The floor of a robot's box-lifting tool ties its upright parts together. They all stand on its top face. Datum: x forward from below the flange's middle, y from the tool's mid-plane, in mm.

- Two gussets carry the tool: y ±56, M6 at x 40 and 115.
- Two fork tines: y ±150, M8 at x 44, 70 and 130; 6 mm dowels at x 57 and 116 set their pitch.
- Two side cheeks: y ±194, M6 at x -20, 45 and 110.
- Two lock bolts: M3 at x 78 and 134, y ±167 and ±183.
- Sensors: M4 at x 126, y ±89 and ±111. Cable distributor: M4 at x -49, y ±116.
- Back edge: four spare M4 threads, 8 deep, at y ±50 and ±150.
- The box's front stands at x 148.
- Each tine carries 150 N at x 470.
- Weight counts against the payload. 1,000 a year.

Each tine tries to twist the plate: 150 N acting about 0.39 m ahead of the gussets is some 58 N m, which has to cross from y 150 to y 56. So the plate stays whole there, 10 mm thick from x 20 to the front edge. That strip is 126 mm wide and sees about 3 x 58,000 / (126 x 10²) = 14 MPa in torsion.

The front edge lies at x 146, 2 mm short of the box's front. At x 148 there would be no gap, and a plate a few tenths too long would push the box out of its place on the tines.

Elsewhere I take weight out. Three pockets, one between the gussets and two behind the tines' feet, are 6 mm deep and leave a 4 mm floor.

The plate is milled from 6061 and left bare. Milling gives one flat top for all the uprights and places the dowel holes accurately, reamed to 6.02 so that the tines' pins slide in.

All uprights are screwed from below. The M6 heads are sunk flush, 6 mm deep; the M8 heads only 4 mm, to keep more metal under the loaded tines. Sensors and distributor screw into tapped holes from above.

The model, in CadQuery:

```python
"""Tool tray. z counts up from the flange's middle, 65 above the plate's top."""

import cadquery as cq

DRILL_POINT = 0.18  # of the diameter: a carbide drill of 140 degrees
DOWEL_PLAY = 0.02
PITCH = {3: 0.5, 4: 0.7, 5: 0.8, 6: 1, 8: 1.25, 10: 1.5, 12: 1.75, 16: 2, 20: 2.5}
CLEARANCE = {3: 3.4, 4: 4.5, 5: 5.5, 6: 6.6, 8: 9, 10: 11, 12: 13.5, 16: 17.5, 20: 22}
COUNTERBORE = {4: 8, 5: 10, 6: 11, 8: 14.5, 10: 17.5, 12: 20, 16: 26}


def grid(us, vs):
    return [(u, v) for u in us for v in vs]


TRAY_TOP, TRAY_T, TRAY_HALF, TRAY_BACK, BOX_FRONT = -65, 10, 200, -56, 148
TRAY_FRONT = BOX_FRONT - 2  # a gap, so that the plate can't push the box out of its place on the tines
GUSSET_Y = 56
CHEEK_Y = 194
TINE_Y = 150
SENSOR_Y = 100
GUSSET_FEET = (40, 115)
CHEEK_FEET = (-20, 45, 110)
TINE_FEET = (44, 70, 130)
TINE_DOWELS = (57, 116)  # they hold the pitch of the two tines
LOCK_X, LOCK_Y, LOCK_FEET = BOX_FRONT - 2, 175, grid((-68, -12), (-8, 8))
TRAY_LOCK_HOLES = [(LOCK_X + u, side * LOCK_Y + v) for side in (-1, 1) for u, v in LOCK_FEET]
SENSOR_X, SENSOR_EARS = 130, grid([-4], (-11, 11))
SENSOR_FIXINGS = [(SENSOR_X + u, side * SENSOR_Y + v) for side in (-1, 1) for u, v in SENSOR_EARS]
DISTRIBUTOR_AT = (-49, 0)
DISTRIBUTOR_EARS = grid([0], (-116, 116))
DISTRIBUTOR_FIXINGS = [(DISTRIBUTOR_AT[0] + u, DISTRIBUTOR_AT[1] + v) for u, v in DISTRIBUTOR_EARS]
TRAY_HOLES = grid(GUSSET_FEET, (-GUSSET_Y, GUSSET_Y)) + grid(CHEEK_FEET, (-CHEEK_Y, CHEEK_Y))
TRAY_TINE_HOLES = grid(TINE_FEET, (-TINE_Y, TINE_Y))
TRAY_DOWELS = grid(TINE_DOWELS, (-TINE_Y, TINE_Y))
TRAY_FLOOR = 4  # under the pockets; from the tines to the gussets the plate stays whole

tray = (
    cq.Workplane("XY", origin=(TRAY_BACK, 0, TRAY_TOP - TRAY_T))
    .box(TRAY_FRONT - TRAY_BACK, 2 * (TRAY_HALF + 3), TRAY_T, centered=(False, True, False))
    .edges("|Z").fillet(4)
)

for front, y, half in ((136, 0, 46), (20, -125, 59), (20, 125, 59)):
    pocket = (
        cq.Workplane("XY", origin=(-20, y, TRAY_TOP - TRAY_T + TRAY_FLOOR))
        .box(front + 20, 2 * half, TRAY_T - TRAY_FLOOR, centered=(False, True, False))
        .edges("|Z").fillet(10.5)
    )
    tray = tray.cut(pocket)

# All screws and dowels enter from below
tray = (
    tray.faces("<Z").workplane(origin=(0, 0, 0))
    .pushPoints(TRAY_HOLES).cboreHole(CLEARANCE[6], COUNTERBORE[6], 6)
    .faces("<Z").workplane(origin=(0, 0, 0))
    .pushPoints(TRAY_TINE_HOLES).cboreHole(CLEARANCE[8], COUNTERBORE[8], 4)
    .faces("<Z").workplane(origin=(0, 0, 0))
    .pushPoints(TRAY_LOCK_HOLES).hole(CLEARANCE[3])
    .faces("<Z").workplane(origin=(0, 0, 0))
    .pushPoints(SENSOR_FIXINGS + DISTRIBUTOR_FIXINGS).hole(4)
    .faces("<Z").workplane(origin=(0, 0, 0))
    .pushPoints(TRAY_DOWELS).hole(6 + DOWEL_PLAY)
)

# Tapped M4 holes in the back edge
thread, thread_depth = 4, 8
d = round(thread - PITCH[thread] + 0.01, 1)
depth = thread_depth + 3 * PITCH[thread]
edge_hole = (
    cq.Workplane("XY", origin=(TRAY_BACK, 0, TRAY_TOP - TRAY_T / 2))
    .polyline([
        (0, 0),
        (0, thread / 2),
        (thread_depth, thread / 2),
        (thread_depth, d / 2),
        (depth, d / 2),
        (depth + DRILL_POINT * d, 0),
    ])
    .close()
    .revolve(360, (0, 0), (1, 0))
)
for y in (-150, -50, 50, 150):
    tray = tray.cut(edge_hole.translate((0, y, 0)))

result = tray
```
